Design the piece that joins two folding propeller blades to a drone's motor. Datum: the motor's axis and its flat top face.

- Motor: the shaft's head stands up 2 mm and is 8 mm across. Four M3 threads lie on a 16 mm circle, at 45° to the line of the blades.
- Blades: they turn about upright axes 20 mm each side of the motor's. Each eye is 4.4 mm thick with an 8.1 mm hole, between two 0.8 mm washers.
- A spring washer on each stack must be held at 0.6 mm high by a flat strap, which has 4.3 mm holes over the blade axes.
- At 5,400 rpm each blade pulls 1,130 N outward. Motor torque peaks at 1.3 N·m.
- The blades must keep turning freely however tightly the strap is fastened.
- 1,200 a year, for outdoor use.

The blades' pull decides this part. Each eye turns on a 7.9 mm post that is one piece with the hub, milled from 7075-T6. The pull acts 0.8 + 2.2 = 3.0 mm above the post's root. With an M4 thread through it the post has a section modulus of 45 mm³, so it sees 1,130 x 3 / 45 = 75 MPa.

The posts are 4.4 + 1.6 + 0.6 = 6.6 mm high. The strap seats on them metal to metal, so its screws can be fully tightened while the spring washer keeps its height and the blades stay free.

The plate is 5 mm thick: a 14 mm wide bar with a 24 mm disc in the middle. An 8.1 mm hole centres it on the shaft's head, and four 3.4 mm holes take the motor's screws. Posts and centre hole are cut in one set-up, which keeps the blades at equal radius.

The model, in build123d:

```python
"""Propeller hub."""

import math
from build123d import *

CLEAR = {2.2: 2.6, 2.5: 2.9, 2.9: 3.3, 3: 3.4, 4: 4.5}
PROP_CIRCLE = 16
SHAFT_HEAD = (8, 2)
BLADE_PIVOT = 20
BLADE_T = 4.4
BLADE_POST, POST_ROOT = 7.9, 0.2  # a post of the hub takes the blade's pull; the screw only clamps the strap on it
BLADE_WASHER = (17, 8.4, 0.8)  # PTFE, under and over each eye
BLADE_SPRING_H = 0.6
PROP_HUB_T = 5
PROP_HUB_D = 24
STRAP_W = 14
BLADE_STACK = BLADE_T + 2 * BLADE_WASHER[2]
BLADE_POST_H = BLADE_STACK + BLADE_SPRING_H


def turned(point, angle):
    c, s = math.cos(math.radians(angle)), math.sin(math.radians(angle))
    return point[0] * c - point[1] * s, point[0] * s + point[1] * c


def around(points, angles):
    return [turned(p, a) for a in angles for p in points]


def lean(height, draft):
    return abs(height) * math.tan(math.radians(draft))


PROP_SCREWS = around([(PROP_CIRCLE / 2, 0)], range(45, 360, 90))
BLADE_PIVOTS = [(BLADE_PIVOT, 0), (-BLADE_PIVOT, 0)]


def spun(profile):
    """A solid of revolution about z from its (radius, z) corners."""
    with BuildPart(mode=Mode.PRIVATE) as body:
        with BuildSketch(Plane.XZ):
            Polygon(*profile, align=None)
        revolve(axis=Axis.Z)
    return body.part


def pegs(points, d, start, end, plane=Plane.XY, draft=0):
    """Round bosses, or the holes to take away, from start to end along the plane's normal; draft narrows them toward the end."""
    peg = spun([(0, start), (d / 2, start), (d / 2 - lean(end - start, draft), end), (0, end)])
    return [plane.location * Pos(x, y) * peg for x, y in points]


def plate(shape, thickness, holes, windows=()):
    """A flat piece on z = 0; holes: diameter and places."""
    with BuildPart(mode=Mode.PRIVATE) as flat:
        with BuildSketch():
            add(shape)
            for window in windows:
                add(window, mode=Mode.SUBTRACT)
            for d, places in holes:
                with Locations(*places):
                    Circle(d / 2, mode=Mode.SUBTRACT)
        extrude(amount=thickness)
    return flat.part


with BuildSketch() as shape:
    SlotCenterToCenter(2 * BLADE_PIVOT, STRAP_W)
    Circle(PROP_HUB_D / 2)
    fillet(shape.vertices().filter_by(lambda v: 1 < abs(v.X) < PROP_HUB_D / 2), 5)
with BuildPart() as hub:
    add(plate(shape.sketch, PROP_HUB_T, [(SHAFT_HEAD[0] + 0.1, [(0, 0)]), (CLEAR[3], PROP_SCREWS)]))
    add(pegs(BLADE_PIVOTS, BLADE_POST, PROP_HUB_T, PROP_HUB_T + BLADE_POST_H))
    fillet(hub.edges().filter_by(GeomType.CIRCLE).filter_by(lambda e: abs(e.radius - BLADE_POST / 2) < 0.01).group_by(Axis.Z)[0], POST_ROOT)
    add(pegs(BLADE_PIVOTS, 4, 0, PROP_HUB_T + BLADE_POST_H), mode=Mode.SUBTRACT)

result = hub.part
```
